- Carries drive sideways through the cheek of a robot's wrist: a bevel wheel turns it inside, and it drives a spur gear outside.
- Datum: the inner face of its bearings; distances run outward.
- Two ball bearings, 10 × 19 × 5 mm each, in an eccentric bush that sets the play of the spur gears: 0 to 10 mm.
- Spur gear: module 1, 41 teeth, 29 mm away, at 11 to 18 mm.
- A thrust washer stands at 19.05 mm; the bevel gears push the shaft toward it.
- Bevel wheel: 10 mm bore with a flat 4.3 mm from the axis, ending at −0.5 mm. It starts at −18 mm on one side of the wrist and at −22 mm on the other. Nothing may stick out beyond it.
- Peak torque 5.5 N m, reversing; greased.
- Two to a wrist: 2,000 a year.

With 29 mm between centres and a 41-tooth mate, the pinion gets 2 × 29 − 41 = 17 teeth. Its root is 14.5 mm across, too little to key onto a 10 mm shaft, so shaft and teeth are one piece.

At peak the teeth carry 5.5 / 0.0085 = 650 N on a 7 mm face, about 310 MPa at the root. I hob them soft in 16MnCr5 and then case-harden. They are 8 mm long, a little more than the mate, and end 0.05 mm from the thrust washer.

A collar of 12.5 mm, 1 mm long, sits against the outer bearing's inner ring only. The journal is ground to 10.01 mm for a light press fit. A flat 0.7 mm deep drives the bevel wheel, and the shaft stops 1 mm inside the shorter wheel's face.

The weak point is the short bearing base: the bearings' centres are 5 mm apart, with a gear overhung on each side, so their life needs a test.

The model, in CadQuery:

```python
"""Cross shaft. z runs outward from the middle of the wrist; the inner face of the bearings, the brief's datum, is at z = 29."""

import math
import cadquery as cq

LEAD_IN = 0.5
SNUG = 0.01


def polar(radius, angle):
    return radius * math.cos(math.radians(angle)), radius * math.sin(math.radians(angle))


BACKLASH = 0.005  # off the teeth of each gear, as set
FLAT = 0.7
WRIST_PINION = 17
FORK_GAP = 29
POCKET_FLOOR = 39
CROSS_SHAFT = [(10 + SNUG, 12, POCKET_FLOOR), (12.5, POCKET_FLOOR, 40), (19, 40, 48)]


def turned(steps):
    """The turned blank, with a lead-in on each square outside corner that has room for it."""
    (shank, bottom, shoulder), (collar, _, start), (head, _, end) = steps
    return (
        cq.Workplane("XZ")
        .polyline([
            (0, bottom),
            (shank / 2 - LEAD_IN, bottom),
            (shank / 2, bottom + LEAD_IN),
            (shank / 2, shoulder),
            (collar / 2, shoulder),
            (collar / 2, start),
            (head / 2 - LEAD_IN, start),
            (head / 2, start + LEAD_IN),
            (head / 2, end - LEAD_IN),
            (head / 2 - LEAD_IN, end),
            (0, end),
        ])
        .close()
        .revolve(360, (0, 0, 0), (0, 1, 0))
    )


def tooth_gaps(module, count, start, end):
    """The gaps between 20 degree involute teeth, to cut from a blank; one tooth stands on +x."""
    pitch_r = module * count / 2
    base_r, root_r, top_r = pitch_r * math.cos(math.radians(20)), pitch_r - 1.25 * module, pitch_r + 1.1 * module

    def involute(r):
        return math.tan(math.acos(base_r / r)) - math.acos(base_r / r)

    def half(r):
        return math.degrees((math.pi / 2 - BACKLASH / module) / count + involute(pitch_r) - involute(max(r, base_r)))

    flank = [base_r + (top_r - base_r) * (k / 4) ** 1.4 for k in range(5)]
    gaps = cq.Workplane("XY", origin=(0, 0, start)).circle(top_r + 1)
    for k in range(count):
        middle = 360 * k / count
        root, *rise = [polar(r, middle - half(r)) for r in [root_r] + flank]
        *fall, next_root = [polar(r, middle + half(r)) for r in flank[::-1] + [root_r]]
        gaps = gaps.lineTo(*root) if k else gaps.moveTo(*root)
        gaps = (
            gaps.lineTo(*rise[0])
            .threePointArc(rise[1], rise[2])
            .threePointArc(rise[3], rise[4])
            .lineTo(*fall[0])
            .threePointArc(fall[1], fall[2])
            .threePointArc(fall[3], fall[4])
            .lineTo(*next_root)
        )
    return gaps.close().extrude(end - start)


def flat(d, start, end):
    """The driving flat of a shaft, on +x, as the piece to cut away."""
    return (
        cq.Workplane("XY", origin=(d / 2 - FLAT, 0, start))
        .box(d / 2 + FLAT, 2 * d, end - start, centered=(False, True, False))
    )


result = (
    turned(CROSS_SHAFT)
    .cut(tooth_gaps(1, WRIST_PINION, *CROSS_SHAFT[-1][1:]))
    .cut(flat(10, 12, FORK_GAP))
)
```
